A hollow steel shaft in a robot's wrist carries a mitre gear, a shim and a bearing's inner ring, all against one shoulder. Design the nut that clamps them.

Measure from the gear's front face, away from the gear. The shaft has an M52 × 1 thread there, 4 mm long. A fixed wall starts at 4.5 mm. The gear's bore is 54 and its front face is 72 across. A second gear turns at a right angle to the first, and its flat front lies 33 mm from the shaft's axis, right beside the nut. The gear pushes along the shaft with up to 4 kN, in both directions of turning. The nut runs in oil, is set once with thread locker, and must come off again for repair. It is tightened and undone on the bench, with the shaft out of the housing that holds the wall and the second gear, so a spanner can reach it from the end or the side. Yearly need: 3,000.

Only 4.5 mm of length is free, so the nut is a flat ring 4 mm thick, which leaves 0.5 mm to the wall. Its outside is 63 mm: a radius of 31.5 against the second gear's face at 33 gives 1.5 mm of clearance.

It bears on the gear between 54 and 63 mm, an area of about 800 mm² without the spanner holes. At 4 kN that is about 5 MPa, which plain C45 takes without hardening.

The ring is faced, threaded and parted off a tube in one chucking. That keeps the clamping face square to the thread, so it doesn't tilt the gear. The thread has a lead-in on the gear's side.

Flats or side slots would narrow a ring that is only 5.5 mm wide, so four 2.5 mm holes on a 57.5 mm circle take a pin spanner from the end. Thread locker does the locking, so no tab or second nut is needed.

CAD program (CadQuery, mm):

```python
"""Ring nut. z = 0 is the face toward the wall; the face that bears on the gear is at z = 4."""

import cadquery as cq

LEAD_IN = 0.5

d, outside, width = 52, 63, 4
SPANNER_HOLES = (4, 57.5, 2.5)  # pin spanner holes: count, pitch circle, diameter

count, pitch_circle, hole_d = SPANNER_HOLES
part = (
    cq.Workplane("XY")
    .circle(outside / 2)
    .circle(d / 2)
    .extrude(width)
    .faces(">Z")
    .edges(cq.selectors.RadiusNthSelector(0))
    .chamfer(LEAD_IN)
)
part = (
    part.faces("<Z")
    .workplane(origin=(0, 0, 0))
    .polarArray(pitch_circle / 2, 0, 360, count)
    .hole(hole_d)
)

result = part
```
